Along the front edge of an indoor switchgear lineup's roof runs a track for the hoist that lifts out its breakers, and this rail holds the track up over two neighbouring sections, each 558.8 mm wide. Measured from the left edge of these sections, the roof's front edge and its top face, the 12 mm wide track lies 15 to 27 mm back and 60 mm up, and rests on the rail as far as 1081 mm; M6 x 16 bolts come up through 6 mm of roof and cross tie, 41 mm back, at 129.4, 429.4, 688.2 and 988.2 mm. The next rail ends 0.5 mm before the left edge, a lifting lug stands 61 mm back at the right end, the hoist carries one breaker at a time (strength still to be tested), and 200 rails are needed a year.

The rail has to raise a track by 60 mm and be bolted from below, where only the bolts' heads can be reached. Square tube of 60 x 60 x 3 mm in S235 gives that height as bought, welds readily to the track, and needs only sawing and four tapped holes. It also ends 1 mm before the lifting lug.

The bolts pass 6 mm of sheet, so 10 mm of each enters the rail, and the hollow section has room for it. The lower wall itself is tapped M6, about three turns in 3 mm, because nobody could hold a nut inside a closed tube. The holes sit 41 mm back, in the flat of that wall.

One length of 1116.6 mm spans both sections and stays 0.5 mm inside their edges at each end, which leaves a 1 mm gap to the next rail. The rail is painted with the frame's grey.

The part in build123d (millimetres):

```python
"""Long hoist rail."""

from build123d import *

SECTION_W = 558.8
HALF_W = SECTION_W / 2
SECTION_X = [HALF_W + i * SECTION_W for i in range(3)]
FRONT_Y = 31
TAP_6 = 6
TIE_Y = (72, 985, 2000)
RAIL_SCREW_X = 150
HOIST_TUBE, HOIST_WALL = 60, 3
CUT = Mode.SUBTRACT


def side(x=0):
    """Sketch in (y, z); extrudes to the right."""
    return Plane.YZ.offset(x)


def level(z=0):
    """Sketch in (x, y); extrudes upward."""
    return Plane.XY.offset(z)


def discs(d, points, mode=Mode.ADD):
    with Locations(*points):
        Circle(d / 2, mode=mode)


def panes(w, h, points, radius=0, mode=Mode.ADD):
    with Locations(*points):
        RectangleRounded(w, h, radius, mode=mode) if radius else Rectangle(w, h, mode=mode)


def span(u0, u1, v0, v1, radius=0, mode=Mode.ADD):
    panes(u1 - u0, v1 - v0, [((u0 + u1) / 2, (v0 + v1) / 2)], radius, mode)


def drill(plane, d, points, depth):
    """Holes from this plane, along its normal or (negative depth) against it."""
    with BuildSketch(plane) as pattern:
        discs(d, points)
    extrude(pattern.sketch, amount=depth, mode=CUT)


sections = 2

with BuildPart() as part:
    with BuildSketch(side(0.5)):
        span(0, HOIST_TUBE, 0, HOIST_TUBE, 2 * HOIST_WALL)
        span(HOIST_WALL, HOIST_TUBE - HOIST_WALL, HOIST_WALL, HOIST_TUBE - HOIST_WALL, HOIST_WALL, CUT)
    extrude(amount=sections * SECTION_W - 1)
    drill(level(), TAP_6, [(x + s * RAIL_SCREW_X, TIE_Y[0] - FRONT_Y) for x in SECTION_X[:sections] for s in (-1, 1)], HOIST_WALL)

result = part.part
```
